- Joins a spindle at room temperature to a table inside a chamber at −70 to +120 °C. It should hold the table stiffly and pass little heat.
- Datum: the spindle's top face, on the axis, z up.
- Spindle: 180 across, pilot 109.9 × 5 high, eight M8 threads on a 138 circle and one 8 mm dowel.
- Table: underside at z +261, with a recess 172 × 5 deep. Eight M8 screws on a 202 circle and one 8 mm dowel come from above.
- A dry lip seal for a 170 mm shaft runs at z +94 to +97.
- Four 10 mm leads rise inside and must come out below the table, to sockets at 225 radius.
- Loads: bending up to 600 N m at the datum, torque 90 N m, speed 1,000 deg/s.
- Yearly need: 12.

Stiffness wants a large diameter and low heat flow wants little metal, so the shaft is a wide, thin tube. The seal sets 170 mm outside, and I bore it to 162 mm. Above the seal the tube stands in the chamber's moving air and soon takes its temperature. So the drop lies over the 78 mm from floor to seal and about 55 mm more: √(15 × 0.004 / 20) = 0.055 m, if the air gives 20 W/m²K. Over these 133 mm of 4 mm wall, 304 stainless conducts 15 × 0.00209 × 100 / 0.133 = 24 W at 100 K. At 600 N m the wall sees 7 MPa.

Stainless also resists damp and gives the seal a track that can be ground. Cutting the whole tube from solid would waste most of it, so it is sand-cast round a core, then turned.

The lower end is a 16 mm floor with a 110 mm bore for the spindle's pilot. Its screws go in through the tube. The upper flange is 230 mm across and 14 mm thick, with the table's threads and a 171.8 mm pilot.

Four 16 mm holes, 60 mm below the table, let the leads out well above the seal.

The model, in FreeCAD:

```python
"""Insulating shaft. z is up; the datum, the spindle's top face, lies at z = -530."""

import math
import FreeCAD as App
import Part
from FreeCAD import Vector

DOWN = Vector(0, 0, -1)
CLEARANCE = {3: 3.4, 4: 4.5, 5: 5.5, 6: 6.6, 8: 9, 10: 11, 12: 13.5, 16: 17.5}
LEAD_IN = 0.8
MILLED_PLAY = 0.2


def polar(radius, degrees):
    return radius * math.cos(math.radians(degrees)), radius * math.sin(math.radians(degrees))


def circle(pcd, count, z, start=0):
    return [Vector(*polar(pcd / 2, start + 360 * k / count), z) for k in range(count)]


def holes(at, way, d, depth):
    return [Part.makeCylinder(d / 2, depth, p, way) for p in at]


CHAMBER_LOW = -530
TABLE_Z = -250
TABLE_T = 19
TABLE_PILOT = 172
PILOT_H = 5
TABLE_LOW = TABLE_Z - TABLE_T
SHAFT_PILOT = 110
SHAFT_D, SHAFT_BORE, SHAFT_FLOOR, SHAFT_FLANGE_T = 170, 162, CHAMBER_LOW + 16, 14  # a thin stainless wall: stiff, and it lets under 30 W through
SHAFT_FLANGE_D = 230
SHAFT_TOP = TABLE_LOW + PILOT_H - 0.5
FLANGE_LOW = TABLE_LOW - SHAFT_FLANGE_T

shaft_r = SHAFT_D / 2
flange_r = SHAFT_FLANGE_D / 2
spigot_r = (TABLE_PILOT - MILLED_PLAY) / 2
pilot_r = SHAFT_PILOT / 2
bore_r = SHAFT_BORE / 2

# The (radius, z) corners of the half section, with a lead-in on each outer edge
corners = [
    # outside, upwards
    (shaft_r - LEAD_IN, CHAMBER_LOW),
    (shaft_r, CHAMBER_LOW + LEAD_IN),
    (shaft_r, FLANGE_LOW),
    (flange_r - LEAD_IN, FLANGE_LOW),
    (flange_r, FLANGE_LOW + LEAD_IN),
    (flange_r, TABLE_LOW - LEAD_IN),
    (flange_r - LEAD_IN, TABLE_LOW),
    (spigot_r, TABLE_LOW),
    (spigot_r, SHAFT_TOP - LEAD_IN),
    (spigot_r - LEAD_IN, SHAFT_TOP),
    # bore, downwards
    (bore_r + LEAD_IN, SHAFT_TOP),
    (bore_r, SHAFT_TOP - LEAD_IN),
    (bore_r, SHAFT_FLOOR),
    (pilot_r + LEAD_IN, SHAFT_FLOOR),
    (pilot_r, SHAFT_FLOOR - LEAD_IN),
    (pilot_r, CHAMBER_LOW + LEAD_IN),
    (pilot_r + LEAD_IN, CHAMBER_LOW),
]
half_section = Part.Face(Part.makePolygon([Vector(r, 0, z) for r, z in corners + corners[:1]]))
shaft = half_section.revolve(Vector(0, 0, 0), Vector(0, 0, 1), 360)

SHAFT_PORTS = []
for a in range(0, 360, 90):
    SHAFT_PORTS += holes([Vector(*polar(SHAFT_D / 2, a), TABLE_LOW - 60)], Vector(*polar(-1, a), 0), 16, (SHAFT_D - SHAFT_BORE) / 2 + 1)
SHAFT_BOLTS = holes(circle(138, 8, SHAFT_FLOOR, 22.5), DOWN, CLEARANCE[8], SHAFT_FLOOR - CHAMBER_LOW)
# dowel holes are reamed through both pieces once the axis is set
SHAFT_DOWEL = holes(circle(138, 1, SHAFT_FLOOR), DOWN, 8, SHAFT_FLOOR - CHAMBER_LOW)
TABLE_BOLTS = holes(circle(202, 8, TABLE_LOW, 22.5), DOWN, 8, SHAFT_FLANGE_T)  # tapped through, M8
TABLE_DOWEL = holes(circle(202, 1, TABLE_LOW), DOWN, 8, SHAFT_FLANGE_T)
SHAFT_HOLES = [*SHAFT_BOLTS, *SHAFT_DOWEL, *TABLE_BOLTS, *TABLE_DOWEL, *SHAFT_PORTS]

result = shaft.cut(SHAFT_HOLES)
Part.show(result)
```
